Each blow of a horn's armature must ring a disc that gives the sound its carrying power. Datum: the disc's rear face at its centre.

- Strong response between 2 and 4 kHz, from blows at about 450 a second.
- Clamped at the centre only, between a 14 mm spacer behind and a 15.5 mm washer in front. A riveted tail of 5.2 mm passes through.
- Washer and rivet head together stand 2.2 mm in front of the disc.
- A fixed ring with a 62 mm bore has its front face 0.7 mm behind the datum. The disc moves 0.45 mm toward it at each blow and may not touch.
- Nothing may stand more than 5 mm in front of the datum.
- Moving mass lowers the horn's note: at most 20 g.
- Open to spray and grit.
- 500,000 a year.

The disc needs area to move air, stiffness to ring high, and little mass. Steel DC01, 60 mm across and 0.8 mm thick, weighs about 18 g.

Flat, that disc would ring a little above 1 kHz. A ring-shaped crown, 2.3 mm deep between 17 and 56 mm diameter, stiffens it without adding weight. I estimate about 3.5 kHz, to be confirmed on samples. The crown bulges forward, just past the washer and rivet head, so it adds almost no depth and shields them.

The centre stays flat so that the 15.5 mm washer seats squarely. The rim is flat for the last 1.3 mm. At 60 mm the disc is smaller than the ring's 62 mm bore, and at full stroke its rim still stops 0.25 mm short of the ring's front face.

It is blanked, crowned and then pierced, so that pressing cannot distort the 5.2 mm hole. Tumbling removes the burrs, and black zinc protects it.

The part in FreeCAD (millimetres):

```python
"""Tone disc, front downward. z = 0 is its front face at the centre; the datum, the rear face, is at z = 0.8."""

import math
import FreeCAD as App
import Part
from FreeCAD import Vector

TAIL_HOLE = 5.2
DISC_D, DISC_T, CROWN_IN, CROWN_OUT, CROWN_H = 60, 0.8, 8.5, 28, 2.3
BEND_R = 3

mid = DISC_T / 2
crown_x = (CROWN_IN + CROWN_OUT) / 2
half_chord = (CROWN_OUT - CROWN_IN) / 2
crown_r = (half_chord**2 + CROWN_H**2) / (2 * CROWN_H)

# The bends are tangent to the flat rim and to the crown arc
bend_angle = math.acos((crown_r - CROWN_H + BEND_R) / (crown_r + BEND_R))
bend_dx = (crown_r + BEND_R) * math.sin(bend_angle)


def surface(offset):
    """Arc points of the disc's surface, at a height offset from its middle."""
    r = BEND_R + offset
    bend = [
        (-bend_dx + r * math.sin(a), mid - BEND_R + r * math.cos(a))
        for a in (0, bend_angle / 2, bend_angle)
    ]
    inner = [Vector(crown_x + x, 0, z) for x, z in bend]
    outer = [Vector(crown_x - x, 0, z) for x, z in reversed(bend)]
    return inner + [Vector(crown_x, 0, mid - CROWN_H + offset)] + outer


def arcs(points):
    """Three arcs end to end through seven points."""
    return [Part.Arc(*points[i:i + 3]).toShape() for i in (0, 2, 4)]


top = surface(DISC_T / 2)
bottom = surface(-DISC_T / 2)[::-1]

rim = Part.makePolygon([
    top[-1],
    Vector(DISC_D / 2, 0, DISC_T),
    Vector(DISC_D / 2, 0, 0),
    bottom[0],
])
hole = Part.makePolygon([
    bottom[-1],
    Vector(TAIL_HOLE / 2, 0, 0),
    Vector(TAIL_HOLE / 2, 0, DISC_T),
    top[0],
])

profile = Part.Wire(arcs(top) + rim.Edges + arcs(bottom) + hole.Edges)
result = Part.Face(profile).revolve(Vector(0, 0, 0), Vector(0, 0, 1), 360)

Part.show(result)
```
